Three insulated leads leave the inner end of a drone's arm, over the sawn edge of an aluminium tube. Design the piece that keeps them off that edge.

The tube is octagonal: 22 mm across flats outside, 20 mm inside, inner corners rounded to 1.5 mm. A plug of 5.2 x 10.2 mm must pass through on its lead.

The arm slides lengthwise into split clamps shaped to the tube's outside, with this piece going first, so it may not stand out beyond the tube. It should help the arm find its way in. When the arm is home, the piece's end meets a fixed 6 mm post at the lower flat, which sets the arm's depth. Only hand force acts there.

The arm vibrates in flight and is changed in the field. 600 a year.

An octagonal plug with a lip does all three jobs. I sinter it in PA12 with its axis upright: the shape needs no mould, and nylon is kind to insulation.

The plug is 19.7 mm across flats and 6 mm long. That leaves 0.15 mm a side for adhesive, which holds the bush against vibration. A 1.5 mm wall gives a 16.7 mm bore, wide enough for the 5.2 x 10.2 mm plug.

The lip stands 2.5 mm out of the tube and is 21.4 mm across flats. It covers 0.7 mm of the tube's 1 mm edge, yet stays inside the outline, so it follows the tube through the clamps. A 0.7 mm chamfer outside leads the arm in.

Inside, the mouth is rounded to 0.8 mm where the leads bend. Between chamfer and rounding a flat rim of about 0.85 mm remains, and that rim meets the post.

The part in CadQuery (millimetres):

```python
"""Arm bush. x = 0 is the tube's end."""

import math

import cadquery as cq

lead_in = 0.3
arm_af, arm_wall, arm_corner = 22, 1, 2.5
bush_l, bush_lip, bush_wall, bush_play = 6, 2.5, 1.5, 0.3  # keeps the leads off the tube's sawn edge
bush_af, bush_lead_in, bush_mouth = 21.4, 0.7, 0.8  # its lip stays inside the tube's outline, and guides the arm into its clamps
bush_bore = arm_af - 2 * arm_wall - bush_play - 2 * bush_wall


def octagon(af, corner=arm_corner):
    radius = af / 2 / math.cos(math.pi / 8)
    return cq.Sketch().regularPolygon(radius, 8, 22.5).vertices().fillet(corner)


plug = arm_af - 2 * arm_wall - bush_play
lip = cq.Workplane("YZ").placeSketch(octagon(bush_af)).extrude(-bush_lip)
part = (
    cq.Workplane("YZ")
    .placeSketch(octagon(plug, arm_corner - arm_wall))
    .extrude(bush_l)
    .union(lip)
)
part = part.faces(">X").edges().chamfer(lead_in)
part = part.faces("<X").edges().chamfer(bush_lead_in)

bore = (
    cq.Workplane("YZ")
    .placeSketch(octagon(bush_bore, arm_corner - arm_wall))
    .extrude(bush_l, both=True)
)
part = part.cut(bore)
mouth = part.faces("<X").val().innerWires()[0].Edges()
part = part.newObject(mouth).fillet(bush_mouth)

result = part
```
